A hinged lid must press a block of eight wires onto forked contacts by hand (100 N at most), then stay shut. Datum: nose face (x back), contact face (z up), mm.

Hinge bar at x 16.2, z 9.3: 2.0 diameter over 7.2, 1.2 out to 9.1, on a web 4.6 wide. A 52° slope, 2.25 from the bar's axis, stops it open.

Block: 9.1 wide, top z 10.0; shoulders at z 6.85 out to y ±5.8, x 25.1–33.5. It resists with 145 N, centred on x 26.8.

Body: walls 11.8 apart, tops z 11.8, notched to z 10.4 over x 23–30; windows 2.8 long at x 24.4 and 28.6, z 6.4–8.55; seat of radius 3.5 about the bar. Thumb pad drops to x 18.5, z 11.8.

Cable: 6.0–8.5 jacket on z 7.9, tie 1.8 wide at x 38.5; another part forms the neck below z 6.85.

500,000 a year, V-0.

By hand, 145 N is too much, so the lid works as a lever. A round boss under each side wall presses the block's shoulders at x 26.8, 10.6 mm behind the bar. A thumb at the roof's rear, 16.3 mm behind it, needs 94 N. With its rear down, the loaded lid still stands about 0.25 mm high at the bosses: 0.06 from the jaws' 0.1 mm of play on the bar, the rest mostly from its own bending. Bosses that end at z 6.95, 0.1 mm above the seated shoulders, would leave the block 0.35 mm short, and the last push, over the roof's middle, would take 113 N: a miss, by 13 N. So the bosses reach down to z 6.55, 0.3 mm below the seated shoulders. That makes up for the 0.25 mm with 0.05 to spare, and the 94 N at the rear finishes the job, 6 N inside the limit. Let go, the lid rests on the shoulders, 0.3 mm high at the bosses and up to 0.38 at the rear catches' ends. The catches' tops therefore lie at z 8.15, 0.4 mm below the windows' tops. The price is a seam that can stand about 0.8 mm open at the flange.

Lower jaws hook under the bar's thick part and carry its pull, 51 N for a rear press, into the side walls; upper jaws sit over the thin ends. Set side by side, they can be formed by the two mould halves, in V-0 polycarbonate.

Four catches, 0.6 mm proud with a 40 degree lead-in, spread the body's walls and snap into the windows. A ridge in each wall notch gives a fingernail a hold for reopening. The roof slopes down at the front to clear the thumb pad. Half a neck and a flange keep the tie in place.

CAD program (FreeCAD, mm):

```python
"""Cap."""

import FreeCAD as App
import Part
from FreeCAD import Vector
from math import radians, tan

DRAFT = 0.6  # degrees
SLOPE = tan(radians(DRAFT))
WALL = 1.2
GAP = 0.1
PLAY = 0.2
NOSE_L = 13.55
SLOT_DEPTH = 1.65
BODY_W = 14.15
WALL_TOP = 11.8
CHANNEL_W = 11.8
NOTCH_X, NOTCH_Z = (23.0, 30.1), 10.4
CATCH_X = (24.4, 28.6)
WINDOW_Z = (6.4, 8.55)
BOARD_Z, BOARD_T = SLOT_DEPTH, 1.0
BOARD_TOP = BOARD_Z + BOARD_T
FRONT_X, FORK_PITCH = (24.2, 22.9), 2.0  # front forks, staggered so that spread tines can't touch
SIDE_X, SIDE_Y = (28.5, 31.5), 3.6
FRONT_FORKS = {pin: (FRONT_X[k % 2], (1.5 - k) * FORK_PITCH) for k, pin in enumerate((1, 2, 7, 8))}
FORKS = FRONT_FORKS | {3: (SIDE_X[0], SIDE_Y), 6: (SIDE_X[1], SIDE_Y), 4: (SIDE_X[1], -SIDE_Y), 5: (SIDE_X[0], -SIDE_Y)}
INNER_W = CHANNEL_W - 2 * GAP
DECK_Z = BOARD_TOP + WALL
BULKHEAD_X = 33.6
JACKET_X = 34.8
HINGE_X, HINGE_Z, BAR_D, BAR_L = 16.2, 9.3, 2.0, 7.2
PIN_D = 1.2
WEB_W = 4.6  # carries the bar
SPLIT_Z, PLATE_X, NECK_X, FLANGE_X, END_X = 6.85, 35.9, 37.1, 39.9, 41.7
PLATE_TOP, FLANGE_TOP = 13.05, 17.05
AXIS_Z, BORE, BORE_R = 7.9, 8.7, 3.2  # passes jackets of 6 to 8.5
CAP_NECK_Y = -0.4
NECK = BORE + 2 * WALL
GRIP_X, GRIP_L, GRIP_H = (NECK_X + 0.3, FLANGE_X - 0.9), 0.7, 0.4  # saw teeth that bite the jacket either side of the tie
TIE_WINDOW, TIE_WINDOW_Y, TIE_WINDOW_Z = (2.8, 2.1), 3.3, (1.1, 14.9)
CAP_TOP, CAP_EDGE_Z, CAP_INSIDE_W = AXIS_Z + NECK / 2, 7.4, 9.3
CHEEK_W, CHEEK_Z = 13.9, (8.9, 11.6)  # below the bar the cheeks narrow, to swing between the housing's walls
TOE_R = 3.4  # the cheeks' toes run in a seat of the housing, which keeps the jaws on the bar
TOE_X, TOE_Z, RAMP_END = 13.65, 7.05, 22.6
CHEEK = [(TOE_X, TOE_Z), (14.65, 9.6), (16.45, 11.65), (19.35, 13.05), (RAMP_END, CAP_TOP)]
LIP = [(15.2, TOE_Z), (15.6, 8.9), (17.1, 10.65), (19.35, 11.9)]
RAMP_X, RAMP_Z, TOOTH_X, TOOTH_Y, TOOTH_W = 18.5, 11.65, 17.6, 1.4, 1.25
SKIRT_X, SKIRT_Z, LUG_X = (18.6, 21.6), 4.5, 34.6
JAW_Y, JAW_R, PIN_R = BAR_L / 2 + GAP, BAR_D / 2 + GAP, PIN_D / 2 + GAP
JAW_X, PIN_X = HINGE_X - JAW_R, HINGE_X - PIN_R
LOWER_JAW = [(HINGE_X, HINGE_Z - TOE_R), (HINGE_X + 0.5, 7.2), (HINGE_X + 0.5, HINGE_Z - 0.5), (JAW_X, HINGE_Z), CHEEK[0]]  # its lip rises behind the bar
POCKET_X, POCKET_Z = [(19.4, 22.6), (34.1, 35.7)], (8.8, 10.3)
CATCH_L, CATCH_H = 2.2, 0.6
PRESS_X = sum(x for x, _ in FORKS.values()) / len(FORKS)
PRESS_R, PRESS_H = 3.0, 0.85  # a round boss under each wall presses the holder over the forks' centre, and reaches 0.3 below its seated shoulders, since the loaded lid stands 0.25 high


def block(x, y, z, slope=0):
    """Extrudes a rectangle from z[0] to z[1], narrowing by the draft; a single number for y is a width about the middle plane."""
    if not isinstance(y, tuple):
        y = (-y / 2, y / 2)
    inset = (z[1] - z[0]) * slope
    # a wedge narrows along its own Y, which is then turned up to Z
    wedge = Part.makeWedge(
        x[0], z[0], -y[1], -y[1] + inset, x[0] + inset,
        x[1], z[1], -y[0], -y[0] - inset, x[1] - inset,
    )
    return wedge.rotated(Vector(0, 0, 0), Vector(1, 0, 0), 90)


def xz(points):
    """Vectors of (x, z) points in the middle plane."""
    return [Vector(x, 0, z) for x, z in points]


def slab(points, y, width, curve=None):
    """Extrudes a polygon of (x, z) points from y towards -Y; a curve can take the place of its closing line."""
    corners = xz(points)
    closing = curve.toShape() if curve else Part.makeLine(corners[-1], corners[0])
    outline = Part.Wire(Part.makePolygon(corners).Edges + [closing])
    return Part.Face(outline).extrude(Vector(0, -width, 0)).translated(Vector(0, y, 0))


def rail(points, x, length):
    """Extrudes a polygon of (y, z) points from x towards +X."""
    corners = [Vector(x, y, z) for y, z in points]
    return Part.Face(Part.makePolygon(corners + corners[:1])).extrude(Vector(length, 0, 0))


def top_edges(shape):
    """The edges along X at the top of a shape."""
    top = shape.BoundBox.ZMax - 0.01
    return [e for e in shape.Edges if e.BoundBox.ZMin > top and e.BoundBox.XLength > e.BoundBox.YLength]


def side_wall(y, width):
    """Extrudes the outline of the side walls from y towards -Y."""
    curve = Part.BSplineCurve()
    curve.interpolate(Points=xz(CHEEK), InitialTangent=Vector(0.1, 0, 1), FinalTangent=Vector(1, 0, 0))
    return slab(
        [CHEEK[-1], (NECK_X - GAP, CAP_TOP), (NECK_X - GAP, SPLIT_Z), (BULKHEAD_X, SPLIT_Z), (BULKHEAD_X, CAP_EDGE_Z), (SKIRT_X[1] + WALL, CAP_EDGE_Z),
         (SKIRT_X[1], CAP_EDGE_Z - WALL), (SKIRT_X[1], SKIRT_Z), (SKIRT_X[0], SKIRT_Z), (SKIRT_X[0], TOE_Z), CHEEK[0]],
        y, width, curve,
    )


def bore():
    """The cable's way through rear plate, neck and flange."""
    way = Part.makeBox(END_X + 1 - JACKET_X, BORE, BORE, Vector(JACKET_X, -BORE / 2, AXIS_Z - BORE / 2))
    way = way.makeFillet(BORE_R, [e for e in way.Edges if e.BoundBox.XLength > 1])
    for x in GRIP_X:
        tooth = [(0, -GRIP_H), (2 * GRIP_L - GAP, -GRIP_H), (GAP, GRIP_H), (0, GRIP_H), (0, -GRIP_H)]
        outline = Part.makePolygon([Vector(x + dx, dy - BORE / 2, 0) for dx, dy in tooth])
        way = way.cut(Part.Face(outline).extrude(Vector(0, 0, CAP_TOP)))
    return way


def tie_windows(z):
    """Two windows in the flange, for the tie at a bent exit."""
    width, height = TIE_WINDOW
    return Part.makeCompound([
        Part.makeBox(END_X + 1 - FLANGE_X, width, height, Vector(FLANGE_X, y - width / 2, z - height / 2))
        for y in (TIE_WINDOW_Y, -TIE_WINDOW_Y)
    ])


def rear_end():
    """Flange, far wall, rear plate and part of the neck, from the split up."""
    end = block((NECK_X - 0.5, END_X), BODY_W, (SPLIT_Z, FLANGE_TOP), SLOPE)
    end = end.makeFillet(2.0, top_edges(end))

    # gap for the tie
    end = end.cut(block((BULKHEAD_X, FLANGE_X), (-BODY_W, BODY_W / 2 - WALL), (SPLIT_Z, FLANGE_TOP), -SLOPE))

    # the far wall rises to the flange as a gusset
    end = end.cut(slab([(PLATE_X, PLATE_TOP), (NECK_X, PLATE_TOP), (FLANGE_X, FLANGE_TOP), (PLATE_X, FLANGE_TOP)], BODY_W, 2 * BODY_W))

    plate = block((PLATE_X, NECK_X), BODY_W, (SPLIT_Z, PLATE_TOP), SLOPE)
    lower_front = min(plate.Edges, key=lambda e: e.CenterOfMass.x + e.CenterOfMass.z)
    plate = plate.makeChamfer(0.4, [lower_front])  # lead-in past the ends of the housing's walls
    plate = plate.makeFillet(0.4, top_edges(plate))

    # raised panel on the rear face
    panel = block((END_X - 0.5, END_X + 0.2), BODY_W - 1, (SPLIT_Z, FLANGE_TOP - 0.5))
    panel = panel.makeFillet(1.7, top_edges(panel))

    # neck, open on the far side so that the tie bears on the jacket
    neck = block((NECK_X - 0.5, FLANGE_X + 0.5), (-NECK / 2, CAP_NECK_Y), (SPLIT_Z, CAP_TOP))
    neck = neck.makeFillet(BORE_R + WALL, [min(top_edges(neck), key=lambda e: e.CenterOfMass.y)])

    return end.fuse(plate).fuse(panel).fuse(neck).cut(tie_windows(TIE_WINDOW_Z[1]))


side, inside = INNER_W / 2, CAP_INSIDE_W / 2
tooth_z = RAMP_Z - (RAMP_X - TOOTH_X) * (CAP_TOP - RAMP_Z) / (RAMP_END - RAMP_X)
under_ramp = RAMP_Z - WALL - GAP

# side walls
press = Part.makeCylinder(PRESS_R, 2 * side, Vector(PRESS_X, side, CAP_EDGE_Z - PRESS_H + PRESS_R), Vector(0, -1, 0))
cap = side_wall(side, 2 * side)
cap = cap.makeFillet(0.6, [e for e in cap.Edges if abs(e.CenterOfMass.y) > 1 and e.CenterOfMass.z > RAMP_Z - 1])
cap = cap.fuse(press).cut(block((NOSE_L - 1, END_X), CAP_INSIDE_W, (SKIRT_Z, FLANGE_TOP), SLOPE))

# roof, and the ramp that clears the latch's pad
cap = cap.fuse(slab(
    [(RAMP_X, RAMP_Z), CHEEK[-1], (NECK_X - GAP, CAP_TOP), (NECK_X - GAP, CAP_TOP - WALL), (RAMP_END + 0.2, CAP_TOP - WALL), (RAMP_X, under_ramp)],
    inside, 2 * inside,
))

# cross plate before the bar
cap = cap.fuse(slab(
    [CHEEK[0], (TOE_X + GAP, TOE_Z + 0.4), (JAW_X - 0.6, HINGE_Z - GAP), (JAW_X, HINGE_Z), (JAW_X, TOE_Z + 0.5), (JAW_X - 0.4, TOE_Z)],
    inside, 2 * inside,
))

# features of one side, mirrored
# tooth behind the bar
tooth = slab([(TOOTH_X, tooth_z), (RAMP_X, RAMP_Z), (RAMP_X, under_ramp), (TOOTH_X, under_ramp)], TOOTH_W / 2 - TOOTH_Y, TOOTH_W)

# lower jaw, which takes the closing force into the side wall
jaw_start, jaw_w = -WEB_W / 2 - PLAY, side - WEB_W / 2 - PLAY
hinge, toe_start, toe_end = xz([(HINGE_X, HINGE_Z), LOWER_JAW[0], LOWER_JAW[-1]])
toe_middle = hinge + ((toe_start + toe_end) * 0.5 - hinge).normalize() * TOE_R
lower_jaw = (
    slab(LOWER_JAW, jaw_start, jaw_w, Part.Arc(toe_end, toe_middle, toe_start))
    .cut(Part.makeCylinder(JAW_R, jaw_w, Vector(HINGE_X, jaw_start, HINGE_Z), Vector(0, -1, 0)))
    .cut(block((PIN_X, TOOTH_X), (-inside, -JAW_Y), (DECK_Z, HINGE_Z)))  # open under the upper jaw, for the mould
)

# upper jaw, over the bar's end
pin_way = slab(
    [(HINGE_X + PIN_R, HINGE_Z), (HINGE_X + WALL, HINGE_Z), (HINGE_X + WALL, TOE_Z), (PIN_X, TOE_Z), (PIN_X, HINGE_Z)],
    -JAW_Y, inside - JAW_Y,
    Part.Arc(*xz([(PIN_X, HINGE_Z), (HINGE_X, HINGE_Z + PIN_R), (HINGE_X + PIN_R, HINGE_Z)])),
)
upper_jaw = (
    side_wall(-JAW_Y, inside - JAW_Y)
    .common(block((NOSE_L, HINGE_X + WALL), (-inside, -JAW_Y), (TOE_Z, CAP_TOP)))
    .cut(pin_way)
    .cut(slab(
        [(HINGE_X, HINGE_Z), (HINGE_X, HINGE_Z + PIN_D / 2), (HINGE_X + WALL, HINGE_Z + PIN_R), (HINGE_X + WALL, HINGE_Z)],
        -JAW_Y, inside - JAW_Y,
    ))
)

# cheek
lip = Part.BSplineCurve()
lip.interpolate(Points=xz(LIP))
cheek = (
    slab(
        [LIP[-1], (LIP[-1][0], CAP_TOP), (NOSE_L, CAP_TOP), (NOSE_L, TOE_Z), LIP[0]],
        -inside, CHEEK_W / 2 - inside, lip,
    )
    .common(side_wall(-inside, CHEEK_W / 2 - inside))
    .cut(rail([(-side, 0), (-side, CHEEK_Z[0]), (-CHEEK_W / 2, CHEEK_Z[1]), (-CHEEK_W / 2, 0)], 0, RAMP_END))
)

features = tooth.fuse(lower_jaw).fuse(upper_jaw).fuse(cheek)

for x in CATCH_X:  # catches, with a 40 degree lead-in
    top = WINDOW_Z[1] - 2 * PLAY  # the shut lid stands up to 0.38 high here
    features = features.fuse(rail(
        [(-side, CAP_EDGE_Z), (-side, top), (-side - CATCH_H, top), (-side - CATCH_H, CAP_EDGE_Z + CATCH_H / tan(radians(40)))],
        x - CATCH_L / 2, CATCH_L,
    ))

# for a fingernail, in the wall's notch
ridge = block((NOTCH_X[0] + GAP, NOTCH_X[1] - GAP), (-side - WALL / 2, -side + WALL / 2), (NOTCH_Z + GAP, NOTCH_Z + GAP + WALL))
ridge = ridge.makeFillet(0.5, min(ridge.Faces, key=lambda f: f.CenterOfMass.y).Edges)

# covers the wall's rear corner
lug = block((LUG_X, PLATE_X + 0.5), (SLOPE * (PLATE_TOP - SPLIT_Z) - BODY_W / 2, -inside), (WALL_TOP + GAP, PLATE_TOP))
lug = lug.makeFillet(0.4, [min(top_edges(lug), key=lambda e: e.CenterOfMass.y)])

features = features.fuse(ridge).fuse(lug)
cap = cap.fuse(features).fuse(features.mirror(Vector(0, 0, 0), Vector(0, 1, 0)))

for x in POCKET_X:
    for y in (side - GAP, side), (-side, GAP - side):
        cap = cap.cut(block(x, y, POCKET_Z))

cap = cap.fuse(rear_end()).cut(bore())

result = cap.removeSplitter()
Part.show(result)
```
